The head of a moving display figure rolls from side to side on a 20 mm shaft. This part holds that shaft's two bearings on the fixed frame.

Distances run back along the shaft from the point about which the head moves:
- Bearings: two 6204, 47 mm outside and 14 mm wide. A 28 mm sleeve on the shaft keeps their inner rings apart.
- Room: from 50 to 137 mm, where the lever that rolls the head begins, and up to 60 mm across.
- Support: an 8 mm steel plate, welded along the underside from 76 to 112 mm.
- Load: 260 N downward with a 78 N·m moment, both taken at the head's point.
- Motion: ±26°, 12 times a minute.
- The bearings must line up after welding.

Yearly need: 20.

Bearing forces fall as the bearings move apart, so the housing uses most of the room: 84 mm long, from 52 to 136 mm. The bearing middles are then 70 mm apart. At the front one the moment is 78 + 260 × 0.059 = 93 N·m, which gives 1.3 kN at the rear and 1.6 kN in front.

It is turned from weldable mild steel tube, 55 mm outside. That leaves 4 mm of wall round the seats. Between them the bore is 42 mm, so each outer ring has a 2.5 mm shoulder and the 28 mm sleeve runs clear.

Welding to the plate pulls a tube out of round. The seats are therefore only roughed on the lathe, and bored to 47.02 mm once the housing is welded. Each has a 0.5 mm lead-in for its bearing.

The part in build123d (millimetres):

```python
"""Neck housing. A seat for a 6204 in each end.

Z runs back along the shaft; z = 0 is the front end, 52 mm behind the head's point.
"""

from build123d import *

LEAD = 0.5  # lead-in of the seats, and chamfer on the outer edges
BEARING_WIDTH = 14
BEARING_SEAT = 47.02
HOUSING = 55
HOUSING_BORE = 42
NECK_HOUSING = (52, 136)

length = NECK_HOUSING[1] - NECK_HOUSING[0]
with BuildPart() as housing:
    with BuildSketch():
        Circle(HOUSING / 2)
        Circle(HOUSING_BORE / 2, mode=Mode.SUBTRACT)
    extrude(amount=length)
    chamfer(housing.edges().filter_by(GeomType.CIRCLE).sort_by(SortBy.RADIUS)[-2:], LEAD)
    with Locations(Pos(0, 0, length), Rot(180, 0, 0)):
        CounterSinkHole(BEARING_SEAT / 2, BEARING_SEAT / 2 + LEAD, BEARING_WIDTH, 90)

result = housing.part
```
